This tube is one side of a pool ladder: it holds three treads, serves as the handhold and hangs from a deck anchor. It lies in one upright plane. Measure across from the tread bolts and up from the lowest point of the foot pad.

- M8 bolts cross it at 238.5, 488.5 and 738.5 up; seats for a 43 mm tube clasp it there.
- The foot pad takes its end at 172 across, 25 up, facing the deck, and grips 14 mm of straight.
- The other end stands upright in the anchor at 355 across: floor at 842 up, mouth at 915, seat for 43 mm, where a wedge clamps it.
- The deck is at 909. The handhold must reach 500 above it.
- A loose ring with a 45 mm hole slides up from the anchor.

It must carry 750 N down at a tread and, as a separate load, a bather's pull of 400 N toward the pool at the top of the handhold; the pool wall can only push on the pad. Chlorinated water gets inside. Keep it light. We need 20,000 a year, the same for both sides.

With the anchor taken as a pin, 750 N at 355 mm makes the wall push the foot with about 311 N. That bends the tube by some 310 N·m where it leaves the upright. A 43 × 1.2 mm tube (1,602 mm³) sees 194 MPa, under the 230 MPa yield of soft 316. The 400 N pull at the top of the loop, 1,440 up, is worse: with the same pin, the wall pushes the foot with about 261 N and the top of the loop bends by some 370 N·m. That is 231 MPa, level with yield. But the anchor clamps the tube and takes a share: if it were rigid and the wall gave no help, the tube would see 400 N × 525 mm = 210 N·m at the anchor's mouth, or 131 MPa. Clamp and wall share the pull, so the pin's 231 MPa is the upper limit of this sum. The bends flatten and see more, so they need a load test, with this pull too. If the tube stays bent, its wall must grow to 1.5 mm (1,961 mm³), which sees 189 MPa with the pin. A thicker wall would cost mass. I choose 316 because chlorinated water stands inside.

From the foot, the tube turns up 90°, runs 818 mm straight past the treads, leans 34° toward the deck, loops through 174° and straightens by 28° into the anchor. All bends have a 150 mm radius, 3.5 diameters, so one mandrel die makes them. The foot keeps 22 mm of straight for its pad, and the anchor end 100 mm. The bender's clamp needs more than 22 mm, so the foot is bent with extra length and then cut back. The 8.5 mm bolt holes are drilled in a jig; they sit at the sides, where this bending is near zero. The tube is polished last.

CAD program (CadQuery, mm):

```python
"""Ladder rail, the same for both sides."""

import cadquery as cq
from math import cos, radians, sin

TUBE_D = 43
TUBE_WALL = 1.2
BEND_R = 150
FOOT_REACH = 178  # to the pool wall: EN 13451-2 allows a gap of 140 behind the treads
LOOP_Y, LOOP_Z = 350, 1290  # centre of the loop
LEAN, SWEEP = 34, 28  # slopes before and after the loop, from upright
ANCHOR_Y, ANCHOR_Z = 355, 915  # top of the socket
BOLT_HOLE = 8.5  # clears M8; tightened a quarter turn past snug, the tube's wall is the spring under the head
TREAD_Z, TREAD_PITCH, TREAD_COUNT = 240, 250, 3
BOLT_DROP = 1.5  # the bolts cross this far below the tread's middle
BUMPER_D = 50
BUMPER_FLOOR = 6
SOCKET_H = 76
SPIGOT_H = 3
TUBE_R = TUBE_D / 2
TREAD_LEVELS = [TREAD_Z + i * TREAD_PITCH for i in range(TREAD_COUNT)]
BOLT_LEVELS = [z - BOLT_DROP for z in TREAD_LEVELS]
FOOT_END = (FOOT_REACH - BUMPER_FLOOR, BUMPER_D / 2)


def bent_path(start, heading, steps, radius):
    """A centre line of straights, each followed by a clockwise bend."""
    path = cq.Workplane("YZ").moveTo(*start)
    for feed, bend in steps:
        path = path.polarLine(feed, heading)
        if bend:
            chord = 2 * radius * sin(radians(abs(bend) / 2))
            along = radians(heading - bend / 2)
            path = path.tangentArcPoint((chord * cos(along), chord * sin(along)), relative=True)
            heading -= bend
    return path.wire()


def rail_steps():
    """Straights and bends from the foot to the deck end."""
    lean, back = radians(LEAN), radians(SWEEP)
    rising = (LOOP_Y - BEND_R) / sin(lean)
    falling = (LOOP_Y - ANCHOR_Y + BEND_R * (2 * cos(back) - 1)) / sin(back)
    upright = LOOP_Z - rising * cos(lean) - FOOT_END[1] - BEND_R
    drop = LOOP_Z - 2 * BEND_R * sin(back) - falling * cos(back) - (ANCHOR_Z - SOCKET_H + SPIGOT_H)
    return [(FOOT_END[0] - BEND_R, 90), (upright, LEAN), (rising, 180 - LEAN + SWEEP), (falling, -SWEEP), (drop, 0)]


rail = (
    cq.Workplane("XZ", origin=(0, *FOOT_END))
    .circle(TUBE_R)
    .circle(TUBE_R - TUBE_WALL)
    .sweep(bent_path(FOOT_END, 180, rail_steps(), BEND_R))
)
bolt_holes = (
    cq.Workplane("YZ")
    .pushPoints([(0, z) for z in BOLT_LEVELS])
    .circle(BOLT_HOLE / 2)
    .extrude(TUBE_D, both=True)
)

result = rail.cut(bolt_holes)
```
